- Front wall of the battery cage under a drone. It also carries a camera shelf and the arming button.
- Measured down from the hub plate's underside and sideways from the centre line:
  - corner blocks with M3 threads, 63 mm out, at 5 and 160.5 mm down;
  - two shelf blocks with M3 threads, 40 mm out, at 44.5 mm down;
  - a 12 mm panel button on the centre line, 19.5 mm down, with a 14 mm head and a nut behind.
- The side walls' outer faces are 140 mm apart, and the cage floor's underside is 168.5 mm down.
- The camera and its mount weigh 171 g and hang 43 mm ahead of this wall.
- A 6 kg battery stands behind it, held by its own stop. The cage has no rear wall.
- Needed: 200 a year, for outdoor use.

This wall squares the cage and gives small things a flat seat. The camera's moment is only 0.171 x 9.81 x 0.043 = 0.07 N m. The battery asks more: no other wall runs across the cage, so its sideways load passes through this one. At 5 g, my allowance for a hard landing, that is 6 x 9.81 x 5 = 294 N. The four upright strips beside a row of 10 mm high windows take 74 N each, and bend at 74 x 5 / (2 x 10 x 10 / 6) = 11 MPa. The level strips between the rows are longer and bend more: with the rows 19 mm apart and the corner screws 126 mm apart, each carries 294 x 19 / 126 = 44 N across its 32 mm, and bends at 44 x 16 / (2 x 9 x 9 / 6) = 26 MPa. 6061-T6 yields at about 240 MPa. I use the thin sheet that such loads allow, 2 mm of laser-cut 6061.

The outline, 140 x 168.5 mm, covers the edges of both side walls and the floor, so the front of the cage has no open joint. Six 3.4 mm holes serve the corner and shelf blocks. The button has a 12.2 mm hole.

Fifteen windows of 32 x 10 mm fill the area below the shelf, and one of 32 x 12 mm lies on each side of the button. They take about 29 g out of a 127 g plate. The strips between them are 9 to 10 mm wide, and the metal around every screw stays whole.

The model, in build123d:

```python
"""Cage front, lying flat. y is the height above the ground, with the hub plate's underside at y = 563.5; x = 0 is the centre line, and z = 0 the face toward the battery."""

from build123d import *

CLEAR = {3: 3.4, 4: 4.5}
PIN_Z = 575
AXIS_UP = 14  # axis of the drone's arm over the pin on which it folds
HUB_Z = PIN_Z + AXIS_UP
COLLAR_FOOT = -23
HUB_T = 2.5
DECK_Z = HUB_Z + COLLAR_FOOT  # top of the hub plate
BELLY_Z = DECK_Z - HUB_T
CAGE_T = 2
CAGE_Y = 68
CAGE_Z = 398
BLOCK = 10
FLOOR_T = 3
SHELF_Z = 524
SHELF_BLOCK_Y = 40
BUTTON_Z = 544
SWITCH_D = 12
BOTH = (-1, 1)
BLOCK_ZS = (CAGE_Z + BLOCK / 2, BELLY_Z - BLOCK / 2)
CAGE_BOTTOM = CAGE_Z - FLOOR_T
FRONT_HOLES = [(j * (CAGE_Y - BLOCK / 2), z) for j in BOTH for z in BLOCK_ZS]
SHELF_BLOCKS = [(j * SHELF_BLOCK_Y, SHELF_Z - BLOCK / 2) for j in BOTH]

with BuildPart() as plate:
    with BuildSketch():
        with Locations((0, (CAGE_BOTTOM + BELLY_Z) / 2)):
            RectangleRounded(2 * (CAGE_Y + CAGE_T), BELLY_Z - CAGE_BOTTOM, 1.5)
        with Locations(*FRONT_HOLES, *SHELF_BLOCKS):
            Circle(CLEAR[3] / 2, mode=Mode.SUBTRACT)
        with Locations((0, 459)), GridLocations(42, 19, 3, 5):
            RectangleRounded(32, 10, 3, mode=Mode.SUBTRACT)
        with Locations((0, BUTTON_Z - 3)), GridLocations(84, 0, 2, 1):
            RectangleRounded(32, 12, 3, mode=Mode.SUBTRACT)
        with Locations((0, BUTTON_Z)):
            Circle(SWITCH_D / 2 + 0.1, mode=Mode.SUBTRACT)
    extrude(amount=CAGE_T)

result = plate.part
```
